Six arm sockets of a drone are held between two plates, and this is the upper one. From the centre, the sockets point outward every 60° from the x axis. Their inner ends are at radius 90 mm on the x axis and 142 mm elsewhere. Each has M3 threads 6 and 26 mm further out and 16 mm either side, 3 mm pins at 16 mm out between them, and a key screw on its axis. A hard landing puts 3.2 kN through one socket's two pins, in the plane of the plate.

Eight M3 spacers stand at (±84, ±62) and (±62, ±24). Two 1.5 mm webs at x = ±54 have 12 mm tabs at y = 0, ±56 and ±112. A parachute bridge presses down with 943 N at (±85, ±8). The parachute's trigger is screwed on top at (±26, −120), and a satellite receiver stands on M3 standoffs at (±26, 104). Modules 60 mm long and 14 mm high lie below at (±106, ±56) and must come out past the fitted plate. Hull screws at (±106, ±97) need a driver from above. Make 40 a year.

The pins decide the material. Each passes 1.6 kN into a 3 mm hole, and in 2 mm sheet that is 267 MPa of bearing stress. 5052 would yield, so the plate is 7075-T6, laser cut and anodised. A laser needs no tooling, and the many holes come out in one cut.

Two windows of 92 × 88 mm take out weight between the webs. Each keeps two crossing diagonals 12 mm wide, because an open rectangle would let the frame lozenge. The web slots have 0.3 mm play for glue.

Over each module is a 20 × 64 mm window. A driver reaches both its screws, and the module comes out turned on its side. Four 7 mm holes pass the driver for the hull screws. Threads for the bridge and the trigger are pressed-in nuts, since 2 mm of sheet is too thin to tap well. They and the standoffs must be the hardened kind, because 7075-T6 is too hard for ordinary ones.

CAD program (CadQuery, mm):

```python
"""Upper plate."""

import math
import cadquery as cq

BEARINGS = (0, 60, 120, 180, 240, 300)
SIDE_ARMS = (0, 180)
M3_CLEAR = 3.4
CLINCH_D = 4.2
HULL_SCREWS = [(-106, -97), (106, -97), (-42, -188), (42, -188)]  # in the front half
PLATE_T = 2
UPPER_OUTLINE = [(126, 36), (120, 100), (107, 143), (67, 167), (30, 134)]
BAY_WINDOW, DRIVER_D = (20, 64), 7
WEB_X = 54
WEB_TABS = (-112, -56, 0, 56, 112)
TAB_L = 12
TAB_PLAY = 0.3
SOCKET_R = {a: 90 if a in SIDE_ARMS else 142 for a in BEARINGS}
SOCKET_HOLES = [(x, y) for x in (6, 26) for y in (-16, 16)]
KEY_X = 16
SOCKET_PINS = [(KEY_X, -16), (KEY_X, 16)]
PIN_D = 3
SPACERS = [(sx * x, sy * y) for x, y in ((84, 62), (62, 24)) for sx in (-1, 1) for sy in (-1, 1)]
BAY_X, BAY_Y, MODULE_EAR = 106, 56, 26
GNSS_RECEIVER_Y = 104
TRIGGER_Y = -120
SHEET_T = 1.5
BRIDGE_SCREWS = [(x, y) for x in (-85, 85) for y in (-8, 8)]


def polar(r, angle):
    return r * math.cos(math.radians(angle)), r * math.sin(math.radians(angle))


def turned(points, angle):
    return [(polar(x, angle)[0] - polar(y, angle)[1], polar(x, angle)[1] + polar(y, angle)[0]) for x, y in points]


def quartered(points):
    right = [(x, -y) for x, y in points[::-1]] + points
    return right + [(-x, -y) for x, y in right]


def socket_points(points):
    return [p for a in BEARINGS for p in turned([(SOCKET_R[a] + x, y) for x, y in points], a)]


BAYS = {"Telemetry radio": (BAY_X, BAY_Y), "Command receiver": (-BAY_X, BAY_Y), "Regulator 12 V": (BAY_X, -BAY_Y), "Regulator 5 V": (-BAY_X, -BAY_Y)}
TRIGGER_NUTS, RECEIVER_POSTS = ([(s * MODULE_EAR, y) for s in (-1, 1)] for y in (TRIGGER_Y, GNSS_RECEIVER_Y))


def braced_window(y, w, h, brace):
    """Four openings between two diagonals, which keep the frame from twisting."""
    window = cq.Workplane("XY").center(0, y).rect(w, h).extrude(PLATE_T)
    for s in (-1, 1):
        diagonal = (
            cq.Workplane("XY")
            .transformed(offset=(0, y, 0), rotate=(0, 0, s * math.degrees(math.atan2(h, w))))
            .rect(2 * w + 2 * h, brace)
            .extrude(PLATE_T)
        )
        window = window.cut(diagonal)
    return window.edges("|Z").fillet(3)


def web_slots():
    return (
        cq.Workplane("XY")
        .pushPoints([(s * WEB_X, y) for s in (-1, 1) for y in WEB_TABS])
        .rect(SHEET_T + TAB_PLAY, TAB_L + TAB_PLAY)
        .extrude(PLATE_T)
    )


plate = cq.Workplane("XY").polyline(quartered(UPPER_OUTLINE)).close().extrude(PLATE_T).edges("|Z").fillet(4)
for y in (-52, 52):
    plate = plate.cut(braced_window(y, 92, 88, 12))
plate = plate.cut(web_slots())

# over each bay, for a driver to reach both screws and the module to come out on its side
bay_windows = (
    cq.Workplane("XY")
    .pushPoints(list(BAYS.values()))
    .rect(*BAY_WINDOW)
    .extrude(PLATE_T)
    .edges("|Z")
    .fillet(5)
)
plate = plate.cut(bay_windows)

result = (
    plate.faces(">Z")
    .workplane(origin=(0, 0, PLATE_T))
    .pushPoints(socket_points(SOCKET_HOLES + [(KEY_X, 0)]) + SPACERS)
    .hole(M3_CLEAR)
    .pushPoints(socket_points(SOCKET_PINS))
    .hole(PIN_D)
    .pushPoints(TRIGGER_NUTS + BRIDGE_SCREWS + RECEIVER_POSTS)
    .hole(CLINCH_D)
    .pushPoints(HULL_SCREWS[:2] + turned(HULL_SCREWS[:2], 180))
    .hole(DRIVER_D)
)
```
